Two bearings sit in a housing bore, and something must hold their 62 mm outer rings in from behind. Take the rear ring's face and the shaft axis as datum. The rings stand 0.1 proud of the housing, whose flat face around them reaches out to a radius of 53. The outer ring's face runs in to a radius of 25; inside that lie the seal and the turning inner ring, and a 32 mm spacer passes through.

Six M5 screws on an 83 mm circle go through the housing into a flange on its far side, and they must draw that flange up too. Gas thrust pushes the bearings against your part with up to 1,200 N.

For service it has to come out through the motor's stator, which has a 96 mm bore and stays in place. It works in air, up to about 100 °C. We build 3,000 pumps a year with one in each.

A flat ring does this job: S235, 3 mm thick, laser cut with its six 5.5 mm holes and zinc plated. There is nothing to machine.

The outside is 94, so it passes the 96 mm stator with 1 mm to spare all round and still carries the screw heads. The bore is 54. That gives 4 mm of bearing on the outer ring and stays 2 mm clear of the seal.

Because the rings stand proud, the plate touches them first and the screws bend it slightly, which keeps the rings clamped. The thrust alone is 200 N a screw. It acts 12.5 mm inside the screw circle, where 228 mm of plate is left between the holes: 1,200 x 12.5 / (228 x 3² / 6) = 44 MPa, against a yield of 235. The bending from the clamping comes on top, and it is much the larger. To lie flat at the screws, the plate must bend 0.1 mm over the same 12.5 mm: 1.5 x 206,000 x 3 x 0.1 / 12.5² = 593 MPa. So it yields there when the screws are fully tightened, and takes a small set. It still clamps: fully yielded, that section carries 235 x 228 x 3² / 4 = 120,600 N mm, which presses on the rings with 9,600 N, eight times the thrust, when cold. Hot, most of that goes. The yielded plate springs back only 0.1 x 1.5 x 235 / 593 = 0.059 mm, and from 20 to 100 °C the aluminium housing outgrows the 62 mm of steel rings and spacer in its bore by 62 x 80 x 0.0000095 = 0.047 mm. That leaves 9,600 x (0.059 - 0.047) / 0.059 = 1,950 N, still more than the thrust, but with little to spare.

The part in OpenSCAD (millimetres):

```openscad
// Main retainer.

$fn = 192;

SHEET_T = 3;
RETAINER_D = 94;
RING_LAND = 54;
REAR_BOLT_R = 41.5;

eps = 0.01;

function polar(r, angle) = [r * cos(angle), r * sin(angle)];

function ring_of(r, count, start = 0) =
    [for (i = [0 : count - 1]) polar(r, start + 360 * i / count)];

module holes(places, d, depth) {
    for (p = places)
        translate([p[0], p[1], -eps])
            cylinder(h = depth + 2 * eps, d = d);
}

REAR_BOLTS = ring_of(REAR_BOLT_R, 6);
outside = RETAINER_D;
bore = RING_LAND;
length = SHEET_T;
places = REAR_BOLTS;
d = 5.5;

difference() {
    cylinder(h = length, d = outside);
    translate([0, 0, -eps])
        cylinder(h = length + 2 * eps, d = bore);
    holes(places, d, length);
}
```
